On a phone gimbal's tilt joint, one housing must cover the turning rotor and join it to the arm that carries the phone. From the motor's mounting face, z along the tilt axis, the rotor is 30.4 mm across, its face is at z 11.6 with three 2.3 mm screw holes at 9 mm radius, and an 11 mm shaft head stands 2 mm higher; the arm's end face crosses the axis at z 18.85, leans 14.2 degrees from square, and has screw pilots 7.4 mm either side of the middle and 3.1 mm from the axis toward the face's low side, a tongue 6 mm wide that starts 3.1 mm from the axis toward its high side, and a relief 0.4 mm deep at the low side, where the tip of one rotor screw comes through. The fixed part below has its face at z 2.8, and in it a round pocket 33 mm across, down to z 0. In the pocket stand stop ribs up to z 2.5, from radius 14.4 mm out to its wall, starting 106 degrees either side of mid-travel. A tab on the fixed part stands 19.2 mm from the axis, up to z 9.5. The joint works through 90 degrees each way under 0.3 N m of bending, a lead with a 5.4 x 1.2 mm plug passes from shaft to arm, and 60,000 a year are needed.

The housing has to turn a square joint into a leaning one. I make it a cup, 36 mm across with a 1.6 mm wall, cut off at 14.2 degrees to meet the arm's face. All its hollows lie along the tilt axis, so PA6-GF30 moulds without slides. The stop peg's inner face is at radius 15.35 mm, 0.05 mm outside the wall above it: at 15.25 mm it would stand 0.05 mm inside that wall, and catch on the core.

Three bosses stand on the rotor's face. With 0.3 N m on a 9 mm radius, the most loaded screw sees 0.3/(1.5 x 0.009) = 22 N. Ribs from the bosses run in to the shaft's head and centre the drum on it.

The rim stops at z 3.2, which leaves a 0.4 mm running gap. One peg reaches below it, between radii 15.35 and 16.25 mm. It spans 12 degrees either side, so it meets the ribs at 94 degrees, 4 past the working range. A window about 6 mm wide in the leaning wall takes the arm's tongue and passes the plug. A small rib outside marks the position.

The model, in CadQuery:

```python
"""Tilt drum. In its rotor's frame, z from the motor's mounting face. The lit arm is the one that carries the phone; ARM is the fixed part below. A piece of its own, since it stands askew to the lit arm and would need a slanted slide"""

from math import asin, atan2, cos, degrees, radians, sin, tan
import cadquery as cq

SWING = 15  # the arms' plane stands this far off the phone's, so that the tilt axis runs through the phone while its drum stays clear of it
RISE = 19  # of the tilt axis
CENTRE_AHEAD = 3  # of the phone's back: the centre of mass of phone, clamp and roll motor
TILT_REACH = 89.5  # from the tilt motor's flange to the roll axis
WALL = 1.6
COVE = 0.8
GAP = 0.4  # between rims that turn on each other
SCREW_L = 6
PILOT_D = 1.6
CLEAR_D = 2.3
BOSS_D = 4.2
OUTPUT_Z = 11.6
SHAFT_HEAD_D = 11
ROTOR_R = 9
SEAT_R = 16.5
PEG_R = 15.35  # just outside the face of the peg's root, so that no ledge catches on the core
PEG_HALF = 12
ARM_FACE = 2.8
DRUM_R = 18
DRUM_END = -68.5
DRUM_BORE_R = 16.4
DRUM_SCREWS, TONGUE_HALF, TONGUE_Z = [(-7.4, -1.6), (7.4, -1.6)], 3, (4.6, 6)  # y and z at the arm's root
CLAMP_T = 9.2
PAD_T = 1
PHONE_Z = CLAMP_T + PAD_T
CROSS_Z = OUTPUT_Z + PHONE_Z - CENTRE_AHEAD
OBLIQUE = degrees(asin(cos(radians(RISE)) * sin(radians(SWING))))  # between the tilt axis and the phone
ARM_TURN = degrees(atan2(cos(radians(SWING)), -sin(radians(SWING)) * sin(radians(RISE))))  # of ARM about the tilt axis, in the drum's frame
DRUM = cq.Location((0, 0, CROSS_Z)) * cq.Location((0, 0, 0), (0, 1, 0), 90 - OBLIQUE) * cq.Location((0, 0, -TILT_REACH))  # the tilt rotor in the lit arm
IN_DRUM = DRUM.inverse


def polar(r, angle):
    return r * cos(radians(angle)), r * sin(radians(angle))


def sector(inner, outer, start, end, z):
    middle = (start + end) / 2
    return (
        cq.Workplane("XY", origin=(0, 0, z))
        .moveTo(*polar(inner, start))
        .threePointArc(polar(inner, middle), polar(inner, end))
        .lineTo(*polar(outer, end))
        .threePointArc(polar(outer, middle), polar(outer, start))
        .close()
        .val()
    )


def slab(x0, x1, y0, y1, z0, z1):
    return cq.Workplane("XY", origin=(x0, y0, z0)).box(x1 - x0, y1 - y0, z1 - z0, centered=False)


def curved_rib(inner, outer, start, end, z0, z1, draft=0.55):
    """A part of a ring, slimmer toward z1 by the draft."""
    lean = abs(z1 - z0) * tan(radians(draft))
    wires = [
        sector(inner + t, outer - t, start + degrees(t / inner), end - degrees(t / inner), z)
        for z, t in ((z0, 0), (z1, lean))
    ]
    return cq.Workplane(obj=cq.Solid.makeLoft(wires, True))


def spun(section):
    """A section (r, z) turned about z."""
    return (
        cq.Workplane("XZ")
        .placeSketch(section)
        .revolve(360, (0, 0, 0), (0, 1, 0))
        .rotate((0, 0, 0), (0, 0, 1), 45)
    )


def post(d, z0, z1, draft=0):
    """Round, d across at z0, slimmer toward z1 by the draft (wider, if that is negative)."""
    tip = d / 2 - abs(z1 - z0) * tan(radians(draft))
    return spun(cq.Sketch().polygon([(0, z0), (d / 2, z0), (tip, z1), (0, z1), (0, z0)]))


def stop_peg(bore_r, root, tip):
    """Runs between a rotor cup and the bore round it."""
    return curved_rib(PEG_R, bore_r - 0.25, -PEG_HALF, PEG_HALF, root, tip)


def beyond(x):
    """All of the lit arm's side of a plane across it, in the drum's frame."""
    return cq.Workplane(obj=slab(x, 40, -40, 40, -40, 40).val().moved(IN_DRUM))


def in_drum(x, y, z):
    """A point of the lit arm, in the drum's frame."""
    return (IN_DRUM * cq.Location((x, y, z))).toTuple()[0]


rim = ARM_FACE + GAP

# round three screw bosses, whose ribs centre the shaft
room = post(2 * DRUM_BORE_R, 0, 30, 0.6).cut(beyond(DRUM_END - WALL))
room = room.faces(">Z").edges().fillet(COVE)
rib_start = SHAFT_HEAD_D / 2 + 0.06
rib_l = ROTOR_R - rib_start
lean = (30 - OUTPUT_Z) * tan(radians(0.6))
boss_rib = (
    cq.Workplane("XY", origin=(rib_start + rib_l / 2, 0, OUTPUT_Z))
    .rect(rib_l, 1.2)
    .workplane(offset=30 - OUTPUT_Z)
    .rect(rib_l + 2 * lean, 1.2 + 2 * lean)
    .loft(ruled=True)
)
boss = post(BOSS_D, OUTPUT_Z, 30, -0.6).translate((ROTOR_R, 0, 0)).union(boss_rib)
for k in range(3):
    room = room.cut(boss.rotate((0, 0, 0), (0, 0, 1), 120 * k))
peg_root = curved_rib(PEG_R - 0.3, DRUM_R, -PEG_HALF - 2, PEG_HALF + 2, 30, 0)  # the stop peg's root
room = room.cut(peg_root.rotate((0, 0, 0), (0, 0, 1), ARM_TURN))

drum = post(2 * DRUM_R, rim, 30, 0.5).cut(beyond(DRUM_END))
drum = drum.faces(">Z").edges().fillet(0.7)

# index rib
index_section = (
    cq.Sketch()
    .polygon([(0, rim), (1.4, rim), (1.35, rim + 4.5), (0, rim + 4.9), (0, rim)])
    .vertices(">>X[-2]")
    .fillet(0.8)
    .reset()
)
drum = drum.union(spun(index_section).translate((DRUM_R - 0.5, 0, 0)))

pilots = (
    cq.Workplane("XY", origin=(0, 0, OUTPUT_Z - 1))
    .polarArray(ROTOR_R, 0, 360, 3)
    .circle(PILOT_D / 2)
    .extrude(SCREW_L + 1.4)
)
screw_holes = (
    cq.Workplane("XY", origin=(0, 0, OUTPUT_Z))
    .pushPoints([in_drum(DRUM_END - WALL / 2, y, z)[:2] for y, z in DRUM_SCREWS])
    .circle((CLEAR_D + 0.2) / 2)
    .extrude(30 - OUTPUT_Z)
)
drum = drum.cut(room).cut(pilots).cut(screw_holes)
drum = drum.cut(slab(in_drum(DRUM_END, 0, TONGUE_Z[1] + 0.05)[0], 3, -TONGUE_HALF - 0.05, TONGUE_HALF + 0.05, 16, 30))  # for the harness and the arm's tongue
drum = drum.union(stop_peg(SEAT_R, rim + 0.5, 0.5).rotate((0, 0, 0), (0, 0, 1), ARM_TURN))

result = drum
```
